Design the rain cover for the electronics of an outdoor robot, ten a year, to be taken off often. Heights are from the deck's top and lengths from the front panel's outer face. The deck's upright flanges have their outer faces 207 mm apart. The end panels, whose outer faces are 480 apart, are 205 wide with upright sides to 56, then slope in to a flat top 80 wide at 113.5; each has a foam gasket round its edge that wants squeezing to 1 mm. M3 threads wait at 9 and 471 along: in the roof at ±13 from the middle, in each side at 12 and 38 high. Between each side's two, at 25 high, the head of a countersunk M3 screw lies flush in the flange. On the left a cable grommet, 25 across, sits at 197 along and 17.5 high, and a drag chain's bracket fills 215 to 231 along and 8 to 27 high. A 226 long angle that shelters the chain is joined to the left side, from 237 to 463 along, with its upright leg from 11 to 31 high.

The cover carries no load, so thin sheet will do. I take 1.5 mm 5052-H32, which bends well and stands the weather, and cut it by laser with all its holes. Four bends make the whole section from one blank, so there is no seam in the roof for water to find.

It is 210 mm wide outside and drops over the deck's flanges. Its inside follows the panels at 1 mm, which squeezes their gaskets. The sloping shoulders shed rain. The ends stay open, since the panels close them.

A notch 56 wide and 31 high in the left side's lower edge passes over the grommet and the chain's bracket, so the cover lifts straight off with the cables in place. The screw holes are 4 mm for M3, to allow for the bends' tolerance. An 8 mm hole over each countersunk head in the flanges lets the side lie flat even if the head stands a little proud. Such a head can be 6.7 across, so a 6.5 mm hole could catch on it, while 8 mm leaves 0.6 all round. The roof has holes only for its four screws. One more in the middle, at 9 and at 471 along, would hold no screw and let rain creep in. The chain's angle is spot-welded on before anodising.

The model, in CadQuery:

```python
"""Hood, in the robot's coordinates: the deck's top is at z = 99, the front panel's outer face at x = -237, and the left side at -y."""

import math

import cadquery as cq

HOOD_X, HOOD_L, HOOD_Y, ROOF_Y, HOOD_Z, HOOD_T, HOOD_BEND = -237, 480, 105, 41, (99, 156, 215), 1.5, 2
HOOD_NOTCH, HOOD_HOLE = (-58, -2, 130), 4
PANEL_T = 3
DECK_Y = HOOD_Y - HOOD_T
FRONT_X, REAR_X = HOOD_X + PANEL_T, HOOD_X + HOOD_L - PANEL_T  # inner faces of the panels
CLEAT_A = 12
CLEAT_Z = 124
CLEAT_PITCH = 13
CLEAT_X = (FRONT_X + CLEAT_A / 2, REAR_X - CLEAT_A / 2)
SIDES = (-1, 1)


def prism(side_y, side_z, roof_y, roof_z, radius):
    """The hood's shape as a solid block, with its four bends rounded."""
    section = [(-side_y, HOOD_Z[0]), (-side_y, side_z), (-roof_y, roof_z), (roof_y, roof_z), (side_y, side_z), (side_y, HOOD_Z[0])]
    return (
        cq.Workplane("YZ", origin=(HOOD_X, 0, 0))
        .polyline(section)
        .close()
        .extrude(HOOD_L)
        .edges("|X and (not <Z)")
        .fillet(radius)
    )


SIDE_SCREWS = [(x, CLEAT_Z + s * CLEAT_PITCH) for x in CLEAT_X for s in SIDES]
CLEAT_SCREWS = [(x, CLEAT_Z) for x in CLEAT_X]
ROOF_SCREWS = [(x, s * CLEAT_PITCH) for x in CLEAT_X for s in SIDES]

slope = math.atan2(HOOD_Z[2] - HOOD_Z[1], HOOD_Y - ROOF_Y)  # of the slanted faces, from level
inner_side_z = HOOD_Z[1] - HOOD_T * math.tan((math.pi / 2 - slope) / 2)
inner_roof_y = ROOF_Y - HOOD_T * math.tan(slope / 2)

outside = prism(HOOD_Y, HOOD_Z[1], ROOF_Y, HOOD_Z[2], HOOD_BEND + HOOD_T)
inside = prism(DECK_Y, inner_side_z, inner_roof_y, HOOD_Z[2] - HOOD_T, HOOD_BEND)
hood = outside.cut(inside)

notch = cq.Workplane("XY", origin=(HOOD_NOTCH[0], -HOOD_Y, HOOD_Z[0])).box(
    HOOD_NOTCH[1] - HOOD_NOTCH[0], HOOD_T, HOOD_NOTCH[2] - HOOD_Z[0], centered=False
)
roof_holes = (
    cq.Workplane("XY", origin=(0, 0, HOOD_Z[2]))
    .pushPoints(ROOF_SCREWS)
    .circle(HOOD_HOLE / 2)
    .extrude(-HOOD_T)
)
# each of these goes through both sides
side_holes = cq.Workplane("XZ").pushPoints(SIDE_SCREWS).circle(HOOD_HOLE / 2).extrude(HOOD_Y, both=True)
cleat_holes = cq.Workplane("XZ").pushPoints(CLEAT_SCREWS).circle(8 / 2).extrude(HOOD_Y, both=True)  # clear of the countersunk heads in the flanges

result = hood.cut(notch).cut(roof_holes).cut(side_holes).cut(cleat_holes)
```
